Behind the electronics of a driverless tractor the body needs a closing wall that also lets the warm air out. We build 20 a year.

Heights are above the ground, widths from the tractor's centre line. The side panels' inner faces stand 428 mm to each side, and the wall is joined to them. The frame below reaches up to 835, and the body's waist is at 1,325.

Two fans, 120 mm square, hang on the inside, centred 170 to each side at 1,120, with M4 screws on a 105 mm square. Nobody may get a finger into them. A warning sounder with a 22 mm mount sits in the middle at 1,240. Leads pass at 340 to each side, 950 high, in grommets for a 28 mm hole in 2 mm sheet.

It sees rain, dust and the water hose.

The fans and the grommets set most of this part. The grommets want 2 mm sheet, which is also stiff enough to carry two light fans. DC01 cuts cleanly, welds to the side panels and takes paint.

The wall is a flat blank, 856 mm wide and 473 high. It starts at 852, which leaves 17 mm above the frame. With no bends, it is finished when it leaves the laser.

The finger guards are cut into the sheet itself, which saves two bought grilles. Each is fifteen slots, 4 mm wide at 7 mm pitch, so 3 mm bars remain. The slots follow the fan's circle, from 112 mm long in the middle to 54 at the edge. They open about 4,400 mm² of the fan's 8,800, so some air flow is lost, and cooling must be tried on a hot day.

The slots are this narrow to keep fingertips out. The blades turn only about 8 mm behind the wall's outer face. ISO 13857 asks for 20 mm between a 7 mm slot and the danger, so slots of that width would be 12 mm short. For slots up to 4 mm wide, 2 mm is enough. Little air is lost by it: nine 7 mm slots at 12 mm pitch would open about 4,600 mm².

The sounder gets a 22.3 mm hole, and each fan four of 4.5 mm.

CAD program (build123d, mm):

```python
"""Rear panel."""

import math
from build123d import *

SIDES = (-1, 1)  # left, right
CLEAR = {3: 3.4, 4: 4.5, 5: 5.5, 6: 6.6, 8: 9, 10: 11, 12: 13.5, 14: 15.5, 16: 17.5}  # clearance holes by thread
PANEL_T = 2
PANEL_Y = 430
WAIST_Z = 1325
BACK_Z = 852
STOP_HOLE = 22.3
FAN_HOLES = 105
FAN_Y = 170
FAN_Z = 1120
SOUNDER_Z = 1240
PANEL_HOLE = (340, 950)
PANEL_HOLE_D = 28


def grid_of(long, wide, centre=(0, 0)):
    return [(centre[0] + u * long / 2, centre[1] + v * wide / 2) for u in SIDES for v in SIDES]


def outline(*corners):
    """A flat shape through its corners; a third number rounds that corner."""
    with BuildSketch() as shape:
        Polygon(*[c[:2] for c in corners], align=None)
        for u, v, radius in [c for c in corners if len(c) == 3]:
            fillet(shape.vertices().sort_by_distance((u, v, 0))[0], radius)
    return shape.sketch


def holes(d, places):
    """Round holes in the sketch that is open."""
    with Locations(*places):
        Circle(d / 2, mode=Mode.SUBTRACT)


INNER_Y = PANEL_Y - PANEL_T

with BuildPart() as panel:
    with BuildSketch(Plane.YZ):
        add(outline((-INNER_Y, BACK_Z), (INNER_Y, BACK_Z), (INNER_Y, WAIST_Z), (-INNER_Y, WAIST_Z)))
        holes(STOP_HOLE, [(0, SOUNDER_Z)])
        for s in SIDES:
            holes(PANEL_HOLE_D, [(s * PANEL_HOLE[0], PANEL_HOLE[1])])
            holes(CLEAR[4], grid_of(FAN_HOLES, FAN_HOLES, (s * FAN_Y, FAN_Z)))
            for rise in range(-49, 50, 7):  # a finger guard of slots, at most 4 wide so close to the blades
                with Locations((s * FAN_Y, FAN_Z + rise)):
                    SlotOverall(round(2 * math.sqrt(56**2 - rise**2)), 4, mode=Mode.SUBTRACT)
    extrude(amount=-PANEL_T)

result = panel.part
```
